Top and both sides of a wall-hung voltage stabiliser. Datum: level with the top, in the middle of the front panel's outer face, 1.2 before the hood's own front edge; x right, y back, z up; mm.
- Encloses a base tray 417.6 x 147.6, 17 high, underside at z -300; its corners are cut out, and its front and back rims, 389 wide, stand between the hood's flanges. Flat panels 419 x 297 x 1.2 close front and back, outer faces at y 0 and 150.
- Through the top: switch 36 x 45 at (-152, 65); socket 48 x 45 at (-53, 65); terminal block needing 81 x 78.5 at (37, 67.75); lamp 8 at (153, 47).
- M4 nuts under the top: (-14.5, 73), (88.5, 73), (-0.5, 114), (74.5, 114). M3: (21.75, 112.5), (52.25, 112.5).
- Front panel's M4 nuts, x/z: ±81/-7, ±203/-51, ±203/-249.
- M6 handle screws: x ±200, y 17.5 and 132.5; 460 N up on one handle. Their nuts sit on a steel plate 36 x 140 x 3 under each handle, welded to the top. Plug: 150 N down, on a rail that hangs from two steel hangers welded under the top, at x -185 and -11; the head of the second spans the top from y 6 to 144.
- M12 fuse holder with flat, left side, y 133, z -26.
- Earth cores need tying near (-14, 133) and (-89, 100).
- Warm air leaves high in the sides; no finger enters.
- 3,000 a year.

Three walls have to carry handles, a socket and two screwed or welded panels, so I fold them from one sheet: DC01, 1.2 mm, punched, bent and powder-coated. That needs no dies of its own at 3,000 a year.

Flanges of 15 mm run round front and back. They stiffen the edges and give the panels a flat seat. The panels lie on the flanges and aren't let in, so their 1.2 mm edges stay in sight, 0.5 mm inside the hood's sides and 1.5 mm below its top. The top's flange stops 0.5 mm short of the side's, which lets both be bent but leaves an open slit at each corner. 

Windows for the switch and socket have 1 mm of play in all. The fuse hole has a flat, so that the holder can't turn with its cap. The nut holes in the flanges lie close to a bend and are drilled after folding.

Each side has two rows of ten slots, 4 x 30, which makes 48 cm² of outlet for both sides. Two bridges, pressed up from the top itself, take the ties for the earth cores.

The model, in CadQuery:

```python
"""Hood. Top and both sides in one sheet, flanged front and back. Origin: level with the top, in the middle of the front panel's outer face, 1.2 before the hood's own front edge."""

import math

import cadquery as cq

SIDES = (-1, 1)
CLEAR = {3: 3.4, 4: 4.5, 5: 5.5, 6: 6.6}
CLINCH = {3: (4.2, 6.3, 1.5), 4: (5.4, 7.9, 2), 5: (6.4, 8.7, 2), 6: (8.7, 11, 4)}  # shank, body, height
WIDTH, DEPTH, HEIGHT = 420, 150, 300
SHEET = 1.2
FOOT_H = 4
TOP = FOOT_H + HEIGHT
MID_Y, MID_Z = DEPTH / 2, FOOT_H + HEIGHT / 2
FLANGE = 15
CORNER_GAP = 0.5
HOOD_H = 297.5
COVER_INSET = 7
COVER_PITCH_X = 162
COVER_PITCH_Z = 198
COVER_LOW_Z = 12
COVER_SCREWS = [*[(s * COVER_PITCH_X / 2, TOP - COVER_INSET) for s in SIDES],
                *[(i * (WIDTH / 2 - COVER_INSET), MID_Z - j * COVER_PITCH_Z / 2) for j in SIDES for i in SIDES], (0, COVER_LOW_Z)]
VENT_L = 30
SIDE_VENT_W, SIDE_VENT_PITCH, SIDE_VENTS = 4, 9.7, 10
SIDE_VENT_Z = (215.5, 257)
HANDLE_PITCH = 115
HANDLE_X = 200
POLE = 18
NOSE_L = 45
WINDOW_PLAY = 1
TOP_RAIL_Y = 65
BYPASS_X = -152
SOCKET_X = -53
SOCKET_W = 48
SOCKET_FUSE = (133, 278)  # in the left side
FUSE_THREAD = 12
FUSE_FLAT = 5.3
FUSE_PLAY = 0.15
LAMP_AT = (153, 47)
LAMP_BODY_D = 8
EARTH_GRIP, EARTH_GRIPS = (17, 5, 3), [(-14, 133), (-89, 100)]  # bridges, to which the earth cores are tied behind their lugs
LID_X, LID_Y = 37, 73
LID_SCREW_X = 51.5
TRAY_WELL = (80, 75)
TRAY_Y, WELL_Y = 73.5, -7  # middle of the terminal block, and from there to the middle of its sunk part
STUD_PITCH = 26
TRAY_SCREW_PITCH, TRAY_SCREW_Y = 75, 40.5
TOE_L = 2.5
GRIP_GROOVES = (9, 18, 9)
GRIP_Y = 39
GRIP_LAND = STUD_PITCH - sum(GRIP_GROOVES[:2]) / 2
GRIP_PITCH = GRIP_GROOVES[1] + GRIP_LAND


def corners(pitch, centre=(0, 0)):
    return [(centre[0] + i * pitch[0] / 2, centre[1] + j * pitch[1] / 2) for i in SIDES for j in SIDES]


HANDLE_BOLTS = corners((2 * HANDLE_X, HANDLE_PITCH), (0, MID_Y))
TRAY_BOLTS = [(LID_X + s * TRAY_SCREW_PITCH / 2, TRAY_Y + TRAY_SCREW_Y) for s in SIDES]
LID_BOLTS = [(LID_X + s * LID_SCREW_X, LID_Y) for s in SIDES]
GRIP_BOLTS = [(LID_X + s * GRIP_PITCH / 2, TRAY_Y + GRIP_Y) for s in SIDES]


def folded(plane, width, leg, t):
    """The section of a sheet t thick, bent at inside radius t into a channel with its back on the local x axis."""
    x = width / 2
    return (
        cq.Workplane(plane)
        .moveTo(-x, -leg)
        .lineTo(-x, -2 * t)
        .tangentArcPoint((2 * t, 2 * t))
        .lineTo(x - 2 * t, 0)
        .tangentArcPoint((2 * t, -2 * t))
        .lineTo(x, -leg)
        .lineTo(x - t, -leg)
        .lineTo(x - t, -2 * t)
        .tangentArcPoint((-t, t))
        .lineTo(-x + 2 * t, -t)
        .tangentArcPoint((-t, -t))
        .lineTo(-x + t, -leg)
        .close()
    )


def fuse_outline(plane, play):
    """The flat keeps the holder from turning with its cap."""
    r, flat = FUSE_THREAD / 2 + play, FUSE_FLAT + play
    x = math.sqrt(r**2 - flat**2)
    return cq.Workplane(plane).moveTo(-x, flat).threePointArc((0, -r), (x, flat)).close()


def earth_grip(x, y, z):
    width, length, height = EARTH_GRIP
    return (
        cq.Workplane("XZ", origin=(x, y, z))
        .polyline([(-width / 2, 0), (width / 2, 0), (width / 2 - height, height), (height - width / 2, height)])
        .close()
        .extrude(length / 2, both=True)
    )


bend = 2 * SHEET
arch = folded(cq.Plane.named("XZ", (0, MID_Y, 0)), WIDTH, HOOD_H, SHEET).extrude(MID_Y - SHEET - bend, both=True)
top = folded(cq.Plane.named("YZ", (0, MID_Y, 0)), DEPTH - 2 * SHEET, FLANGE, SHEET).extrude(
    WIDTH / 2 - FLANGE - CORNER_GAP, both=True
)
hood = arch.union(top)
for s in SIDES:
    plane = cq.Plane(origin=(s * WIDTH / 2, MID_Y, -HOOD_H), xDir=(0, -s, 0), normal=(0, 0, 1))
    wall = folded(plane, DEPTH - 2 * SHEET, FLANGE, SHEET).extrude(HOOD_H - bend - CORNER_GAP)
    hood = hood.union(wall)

for z in SIDE_VENT_Z:  # air outlets
    vents = (
        cq.Workplane("YZ", origin=(0, MID_Y, z - TOP))
        .rarray(SIDE_VENT_PITCH, 1, SIDE_VENTS, 1)
        .rect(SIDE_VENT_W, VENT_L)
        .extrude(WIDTH, both=True)
    )
    hood = hood.cut(vents)
fuse_plane = cq.Plane.named("YZ", (0, SOCKET_FUSE[0], SOCKET_FUSE[1] - TOP))
hood = hood.cut(fuse_outline(fuse_plane, FUSE_PLAY).extrude(-WIDTH))

hood = (
    hood.copyWorkplane(cq.Workplane("XY"))
    .pushPoints([(BYPASS_X, TOP_RAIL_Y)])
    .rect(2 * POLE + WINDOW_PLAY, NOSE_L + WINDOW_PLAY)
    .cutBlind(-SHEET)
    .pushPoints([(SOCKET_X, TOP_RAIL_Y)])
    .rect(SOCKET_W + WINDOW_PLAY, NOSE_L + WINDOW_PLAY)
    .cutBlind(-SHEET)
    .pushPoints([(LID_X, TRAY_Y + WELL_Y + TOE_L / 2)])
    .rect(TRAY_WELL[0] + WINDOW_PLAY, TRAY_WELL[1] + TOE_L + WINDOW_PLAY)
    .cutBlind(-SHEET)
    .pushPoints([LAMP_AT])
    .circle(LAMP_BODY_D / 2)
    .cutBlind(-SHEET)
    .pushPoints(HANDLE_BOLTS)
    .circle(CLEAR[6] / 2)
    .cutBlind(-SHEET)
    .pushPoints(LID_BOLTS + TRAY_BOLTS)
    .circle(CLINCH[4][0] / 2)
    .cutBlind(-SHEET)
    .pushPoints(GRIP_BOLTS)
    .circle(CLINCH[3][0] / 2)
    .cutBlind(-SHEET)
)
hood = (
    hood.copyWorkplane(cq.Workplane("XZ"))
    .pushPoints([(x, z - TOP) for x, z in COVER_SCREWS[:-1]])
    .circle(CLINCH[4][0] / 2)
    .cutBlind(-2 * SHEET)
)
for x, y in EARTH_GRIPS:
    hood = hood.union(earth_grip(x, y, 0)).cut(earth_grip(x, y, -SHEET))

result = hood
```
